- Two gearboxes hang either side of a central spine. This part joins their undersides to it, against their reaction torque.
- Datum: middle of the spine's bottom edge; x across, y along the spine, z up.
- Spine: 24 thick, bottom at z 0, M12 threads at x 0, y ±30.
- Gearboxes: undersides at z -8, from x ±29 outward and y -73 to 73, with M12 threads at x ±55, y ±52. Their lower edges beside the spine are rounded with radius 8, so the undersides are flat from x ±37 outward.
- Each gearbox pushes or pulls sideways with up to 8.6 kN.
- The gearboxes are already aligned, and their height may be slightly off. Tightening this part must not pull them out of line.
- One per robot, 20 a year, fitted after the gearboxes, from below.

This part must be stiff sideways and soft in height. I make it a 15 mm aluminium plate, 140 x 134, with a channel milled from below on each side of the middle. Each leaves a web 3 mm thick and 28 wide. In bending, a web is (15/3)³ = 125 times softer than the full plate, so small height errors only flex it. Sideways it still has 3 x 134 mm of section: 8.6 kN makes 21 MPa.

A rib 24 mm wide and 8 high fills the step up to the spine. The two middle screws are sunk 8 mm from below, so they clamp the same 15 mm as the four outer ones, and one screw length serves all six.

Two set-ups on the mill do it, one from each side. Clearance holes of 13.5 mm let the plate find its place.

The model, in CadQuery:

```python
"""Tie plate. Ties both gearboxes to the spine from below, against their reaction torque. Its thin webs give in height, so it pulls neither off its line.
Here z 0 is the plane of the gearboxes' undersides, 8 below the spine's bottom edge."""

import cadquery as cq

CLEARANCE = {3: 3.4, 4: 4.5, 5: 5.5, 8: 9, 12: 13.5}
COUNTERBORE = {5: 10, 8: 14, 12: 20}

GEARBOX_SCREW = (55, 52)
BOTTOM_Z = -75  # the spine's bottom edge; this and BOX_BOTTOM count from the robot's shoulder axes, and only their difference matters here
SPINE_T = 24
TIE_W, TIE_L, TIE_T, TIE_R, TIE_SPINE_Y = 140, 134, 15, 12, 30
TIE_WEB_T, TIE_WEB_L = 3, 28
TIE_SPINE_SCREWS = [(0, -TIE_SPINE_Y), (0, TIE_SPINE_Y)]
BOX_BOTTOM = -83

TIE_RIB = BOTTOM_Z - BOX_BOTTOM

channels = (
    cq.Workplane("XY", origin=(0, 0, -TIE_T))
    .rarray(SPINE_T + TIE_WEB_L, 1, 2, 1)
    .rect(TIE_WEB_L, 2 * TIE_L)
    .extrude(TIE_T - TIE_WEB_T)
)

plate = (
    cq.Workplane("XY", origin=(0, 0, -TIE_T))
    .box(TIE_W, TIE_L, TIE_T, centered=(True, True, False))
    .edges("|Z")
    .fillet(TIE_R)
    .union(cq.Workplane("XY").box(SPINE_T, TIE_L, TIE_RIB, centered=(True, True, False)))
    .cut(channels)
)

result = (
    plate.faces("<Z")
    .workplane(origin=(0, 0, 0))
    .rarray(2 * GEARBOX_SCREW[0], 2 * GEARBOX_SCREW[1], 2, 2)
    .hole(CLEARANCE[12])
    .faces("<Z")
    .workplane(origin=(0, 0, 0))
    .pushPoints(TIE_SPINE_SCREWS)
    .cboreHole(CLEARANCE[12], COUNTERBORE[12], TIE_RIB)
)
```
